- This piece frames and holds the camera in the nose of a small toy drone.
- Datum: lens axis at the piece's front face; depth runs backward, height up. The axis points 10° below the horizon.
- Camera: 8 x 8 x 4.4 mm body; lens barrel 5.7 mm across, 0.7 mm proud. It goes in from behind and must stay square to the axis.
- Nose opening, shared by two shells: 17.1 mm wide at the bottom, 22.3 mm at the top, from 5.95 mm below the axis to 6.85 mm above; corner radii 3.55 and 2.25 mm.
- The inside of the nose wall lies 4.35 mm deep at the bottom edge and about 5 mm at the top. A rib of the lower shell stands behind the bottom edge at 6.2 mm, and one of the upper shell behind the top edge at 6.35 mm.
- It must not rattle, drop out, or be pushed in when the nose hits a wall.
- 100,000 a year.

A nose impact decides how this piece is held. Tabs 9 mm wide stand behind the nose wall at top and bottom, so it can't come out forward. The rib behind the bottom tab stops it from being pushed in, and the tab gives faces for cement. The upper shell's rib, 0.15 mm behind the top edge, stops the top from tipping inward.

It is moulded in black ABS, which cements to ABS shells. The rim is 1.2 mm thick with 0.15 mm of play at its rear edge, which the draft opens to about 0.2 mm within the nose wall. Four crush ribs, 1 mm wide, take up that play and are squeezed about 0.02 mm each, which stops rattle.

The camera sits in an 8.2 mm square pocket, 1.6 mm behind the face. Hot melt holds it flat on the pocket's floor. The barrel therefore ends 0.9 mm inside the face and doesn't touch a flat wall. The lens hole is 6 mm across and opens into a shallow dish of 9 mm. Everything draws along the lens axis, so a plain two-plate mould is enough.

The part in FreeCAD (millimetres):

```python
"""Bezel."""

import math
import FreeCAD as App
import Part
from FreeCAD import Vector

SIDES = (1, -1)
DRAFT = 1
CRUSH = 0.04  # squeeze of two opposite crush ribs together
SEAM = 25
WALL = 1.1
NOSE = -43
END_DRAFT = 3
NOSE_TILT = 10  # chin, bezel and camera look down by so many degrees
NOSE_WALL = 1.6
BEZEL = App.Placement(Vector(0, -44.9, 19.8), App.Rotation(Vector(1, 0, 0), NOSE_TILT))
BEZEL_HALF, BEZEL_Z, BEZEL_R = (8.4, 11), (-5.8, 6.7), (3.4, 2.1)  # at the chin and at the brow
BEZEL_DEEP, BEZEL_WALL, BEZEL_PLAY = 6.2, 1.2, 0.15
BEZEL_TAB_W, BEZEL_TABS = 9, (1.2, 0.6)  # they stand behind the nose wall, at the chin and at the brow
BEZEL_SEAT = 0.02  # the cement between the chin's tab, the nose wall and the rib behind
BEZEL_RIB_X, BEZEL_RIB_W, BEZEL_RIB_Y = 7, 1, 3.3  # crush ribs round the rim, inside the nose wall
LENS_D, LENS_DISH = 6, (9, 7.6, 0.6)
CAMERA_POCKET = 8.2
CAMERA_Y = 1.6


def lean(length, degrees=DRAFT):
    return abs(length) * math.tan(math.radians(degrees))


def bar(size, tip, root, at=(0, 0), draft=DRAFT / 2):
    """A rib, pad or core blade along y, of that size at its tip and growing toward its root."""
    ends = []
    for y, more in sorted(((tip, 0), (root, lean(root - tip, draft)))):
        x, z = size[0] / 2 + more, size[1] / 2 + more
        ends.append((y, at[0] - x, at[0] + x, at[1] - z, at[1] + z))
    (y1, left1, right1, low1, high1), (y2, left2, right2, low2, high2) = ends
    return Part.makeWedge(left1, y1, low1, low2, left2, right1, y2, high1, high2, right2)


def block(x, y, z):
    return Part.makeBox(x[1] - x[0], y[1] - y[0], z[1] - z[0], Vector(x[0], y[0], z[0]))


def bezel_outline(y, more=0):
    """The bezel's rim, widest at the seam."""
    chin, brow = BEZEL_HALF[0] + more, BEZEL_HALF[1] + more
    low, high = BEZEL_Z[0] - more, BEZEL_Z[1] + more
    corners = [Vector(-chin, y, low), Vector(chin, y, low), Vector(brow, y, high), Vector(-brow, y, high)]
    radii = [BEZEL_R[0] + more] * 2 + [BEZEL_R[1] + more] * 2
    arcs = []
    for i, (corner, r) in enumerate(zip(corners, radii)):
        back = (corners[i - 1] - corner).normalize()
        ahead = (corners[(i + 1) % 4] - corner).normalize()
        half = back.getAngle(ahead) / 2
        inward = (back + ahead).normalize()
        reach = r / math.tan(half)
        arcs.append((corner + back * reach, corner + inward * (r / math.sin(half) - r), corner + ahead * reach))
    edges = []
    for i, arc in enumerate(arcs):
        edges.append(Part.Arc(*arc).toShape())
        edges.append(Part.LineSegment(arc[2], arcs[(i + 1) % 4][0]).toShape())
    return Part.Wire(edges)


def tab_y(z):
    """The inside of the nose wall, in the bezel's frame, at height z of that frame."""
    seam = BEZEL.inverse().multVec(Vector(0, NOSE + NOSE_WALL, SEAM))
    return seam.y + lean(max(z - seam.z, 0), NOSE_TILT + END_DRAFT)


deep = BEZEL_DEEP
bezel = Part.makeLoft([bezel_outline(deep), bezel_outline(0, -lean(deep))], True, True)
bezel = bezel.makeFillet(0.6, [e for e in bezel.Edges if abs(e.CenterOfMass.y) < 0.01])
bezel = bezel.cut(Part.makeLoft([bezel_outline(deep, -BEZEL_WALL), bezel_outline(WALL, -BEZEL_WALL - lean(deep))], True, True))

pocket = bar((CAMERA_POCKET + 2 * WALL, CAMERA_POCKET + 2 * WALL), deep - 1, 0.5)  # the camera's pocket
tie = bar((CAMERA_POCKET + 2 * WALL, 2 * WALL), deep - 1, 0.5, (0, BEZEL_Z[1] - BEZEL_WALL - 0.3))  # ties it to the brow
bezel = bezel.fuse(pocket.fuse(tie).removeSplitter())
bezel = bezel.cut(bar((CAMERA_POCKET, CAMERA_POCKET), CAMERA_Y, deep))

for z, high, way, play in zip(BEZEL_Z, BEZEL_TABS, (-1, 1), (BEZEL_SEAT, BEZEL_PLAY / 2)):
    edge = z + way * high
    bezel = bezel.fuse(block((-BEZEL_TAB_W / 2, BEZEL_TAB_W / 2), (tab_y(edge) + play, deep), sorted((z - way * 0.5, edge))))

along = Vector(0, deep - BEZEL_RIB_Y, 0)
band = Part.Face(bezel_outline(BEZEL_RIB_Y, BEZEL_PLAY + CRUSH / 2)).extrude(along)
band = band.cut(Part.Face(bezel_outline(BEZEL_RIB_Y, -BEZEL_WALL / 2)).extrude(along))
for s in SIDES:
    bezel = bezel.fuse(band.common(bar((BEZEL_RIB_W, 20), BEZEL_RIB_Y, deep, (s * BEZEL_RIB_X, 0))))

bezel = bezel.cut(Part.makeCone(LENS_DISH[0] / 2, LENS_DISH[1] / 2, LENS_DISH[2], Vector(0, 0, 0), Vector(0, 1, 0)))
bezel = bezel.cut(Part.makeCylinder(LENS_D / 2, CAMERA_Y, Vector(0, 0, 0), Vector(0, 1, 0)))

result = bezel.removeSplitter()
Part.show(result)
```
